- Job: the rear cross member of a four-wheeled inspection trolley's frame. It ties two side beams together and keeps them parallel.
- Datum: the middle of the track, at the member's mid-height.
- Side beams: 40 × 40 mm, centred 490 mm to each side. They butt squarely against the front face, and each has an M8 thread 27 mm deep in its end, on its centre line.
- Side plates: lie flush under beams and member, from 360 to 510 mm out. Each is held to the member's underside by two M6 screws, at 390 and 450 mm.
- End caps: a plastic cap, 40 × 40 mm and 3 mm thick, covers each sawn end. Its peg is pressed 10 mm into the profile's core bore.
- Load: one wheel can press up with 500 N, 262 mm outside its side beam. Assume that this member takes the whole moment.
- Nothing behind the frame may catch on clothing.
- Used outdoors in rain. 10 a year.

The moment is 500 N × 262 mm = 131 N m. A 40 × 40 mm T-slot profile has a section modulus of about 4,200 mm³, so it sees some 30 MPa, far below what 6063-T6 bears. Its lower slot takes nuts for the side plates' screws anywhere along the bar, so the underside needs no drilling.

I saw it to 1,020 mm, which brings its ends flush with the outer faces of the side beams. The only machining is one 9 mm hole at each beam, counterbored 14 mm wide and 13.2 mm deep from the rear. That depth reaches the floor of the slot, so the screw head bears on the core and not on the thin lips. The head also stays 5 mm below the rear face. An M8 × 45 screw then has 18 mm of thread in the beam.

The model, in CadQuery:

```python
"""Rear member. The origin is its middle; z runs along it to the left, y points up and x to the rear."""

import cadquery as cq

SIDES = (-1, 1)  # right rail, left rail
TAP_DRILL = {8: 6.8}
CLEARANCE = {8: 9}
COUNTERBORE = {8: 14}

PROFILE = 40
FRAME_V = 490
FRAME_OUT = FRAME_V + PROFILE / 2
mouth, lip, width, shoulder, depth, floor, thread, corner = 8.2, 2.5, 21, 8, 13.2, 10.6, 8, 2.5
CORNER_VOID, CORNER_VOID_AT = 6, 15.2
HEAD_SUNK = depth

length = 2 * FRAME_OUT
half = PROFILE / 2
end = cq.Workplane("XY", origin=(0, 0, -length / 2))

side = [(mouth / 2, -1), (mouth / 2, lip), (width / 2, lip), (width / 2, shoulder), (floor / 2, depth)]
side = [(x, half - deep) for x, deep in side]
slot = end.polyline(side + [(-x, y) for x, y in side[::-1]]).close().extrude(length)

corner_voids = (
    end.rarray(2 * CORNER_VOID_AT, 2 * CORNER_VOID_AT, 2, 2)
    .rect(CORNER_VOID, CORNER_VOID)
    .extrude(length)
    .edges("|Z")
    .fillet(1)
)

bar = end.rect(PROFILE, PROFILE).extrude(length).edges("|Z").fillet(corner)
for turn in (0, 90, 180, 270):
    bar = bar.cut(slot.rotate((0, 0, 0), (0, 0, 1), turn))
bar = bar.cut(end.circle(TAP_DRILL[thread] / 2).extrude(length)).cut(corner_voids)

result = (
    bar.copyWorkplane(cq.Workplane("YZ", origin=(half, 0, 0)))
    .pushPoints([(0, s * FRAME_V) for s in SIDES])
    .cboreHole(CLEARANCE[8], COUNTERBORE[8], HEAD_SUNK)
)
```
